Inside a crane's box girder, a cross wall every 1,400 mm keeps the section square and supports the top flange under the trolley rail. That wall is your part.

Heights count down from the underside of the top flange. The webs' inner faces are 440 mm apart, and the bottom flange's upper face lies at 1,495 mm. Along each web runs a 63 × 63 × 6 mm angle: its upper face is at 420 mm, one leg reaches 63 mm inward and the other hangs down the web. Corner welds of the box run through unbroken.

A trolley wheel presses down with 63 kN on a rail whose foot is 175 mm wide, over a 20 mm flange. The bottom flange is in tension, with millions of load cycles. Dead weight counts. 1,200 a year.

The wheel load decides the thickness. It spreads through the flange to about 215 mm, so 6 mm of S355 sees 63,000 / (215 × 6) = 49 MPa.

The wall fills the 440 mm between the webs and is 1,445 mm high. It stops 50 mm above the bottom flange, because a cross weld on that tension flange would be a place for fatigue cracks to start. The upper corners are cut off at 25 mm to let the box's long welds pass, and the lower ones are cut alike.

At each side a notch 66 mm deep and 80 mm high takes the angle, which lies against the notch's upper edge and is welded there. A rolled leg may be up to 2 mm over size, and in a notch only 63 mm deep it would hold the web off the wall by as much; at 66 mm even that leg has 1 mm of play. A middle opening of 220 × 700 mm with 100 mm corner radii saves about 7 kg a wall. Everything is in one flat outline, so it is laser-cut.

CAD program (OpenSCAD, mm):

```openscad
// Full diaphragm. y points up, and the underside of the top flange lies at y = 1265.

$fn = 192;

girder_low = -250;
girder_depth = 1535;
girder_top = girder_low + girder_depth;
flange_t = 20;
web_gap = 440;
web_low = girder_low + flange_t;
web_top = girder_top - flange_t;
diaphragm_t = 6;
short_diaphragm = 400;
angle = 63;
angle_play = 3;  // a rolled leg may be up to 2 over size

corner = 25;
window_r = 100;

module area(x0, x1, y0, y1) {
    translate([x0, y0]) square([x1 - x0, y1 - y0]);
}

module blank() {
    hull() {
        area(-web_gap / 2 + corner, web_gap / 2 - corner, web_low + 50, web_top);
        area(-web_gap / 2, web_gap / 2, web_low + 50 + corner, web_top - corner);
    }
}

linear_extrude(height = diaphragm_t)
    difference() {
        blank();
        offset(r = window_r) offset(delta = -window_r)
            area(-110, 110, 0, 700);
        for (side = [-1, 1])
            translate([side * web_gap / 2, web_top - short_diaphragm - 60])
                square([2 * (angle + angle_play), 80], center = true);
    }
```
